Two small ball bearings carry the input shaft of a strain wave gear. The gear pulls the shaft toward itself with a few newtons, and something must keep the bearings in their seat.

- The bearings (4 × 9 × 4 mm) end flush with the face of a 30 mm input plate. Their inner rings measure 5.6 mm outside and must turn free.
- A 5.5 mm shoulder of the shaft passes through.
- The gear's fixed ring, 30 mm outside and 20.5 mm inside, is screwed against the same face by four M2 screws on a 25.5 mm circle.
- Plate and ring are both centred by one 30 mm ground bore, and that must stay so.
- The gear's turning parts begin 1 mm from the plate's face.
- Vacuum and gear grease, 0 to 75 °C. 120 a year.

Only 1 mm lies between the bearings and the turning gear, so the retainer is a flat disc, 0.5 mm thick, clamped between plate and gear ring by the screws that are already there. That leaves 0.5 mm free.

The bore is 7.6 mm. It laps the bearings' outer ring by 0.7 mm all round and stays about 1 mm clear of the inner ring and the shaft's shoulder. The outside is 29.8 mm, 0.1 mm short of the ground bore on each side, so the disc cannot disturb the centring of its neighbours. Four 2.3 mm holes pass the M2 screws and leave 1 mm of metal to the rim.

The disc spaces the gear ring from the plate, so its faces must be parallel. It is laser-cut from precision strip of stainless 304, which brings that thickness with it, and tumbled to remove the burr that would tilt the ring.

CAD program (CadQuery, mm):

```python
"""Bearing retainer."""

import cadquery as cq

CLEAR = {2: 2.3, 2.5: 2.9, 3: 3.4, 4: 4.5, 5: 5.5, 8: 9}  # clearance holes
GEAR_D = 30
GEAR_PCD = 25.5
GEAR_SCREW = 2
RETAINER_D, RETAINER_BORE, RETAINER_T = GEAR_D - 0.2, 7.6, 0.5  # between input plate and circular spline: it holds the 684s against the gear's pull


retainer = (
    cq.Workplane("XY")
    .circle(RETAINER_D / 2)
    .circle(RETAINER_BORE / 2)
    .polarArray(GEAR_PCD / 2, 45, 360, 4)
    .circle(CLEAR[GEAR_SCREW] / 2)
    .extrude(RETAINER_T)
)

result = retainer
```
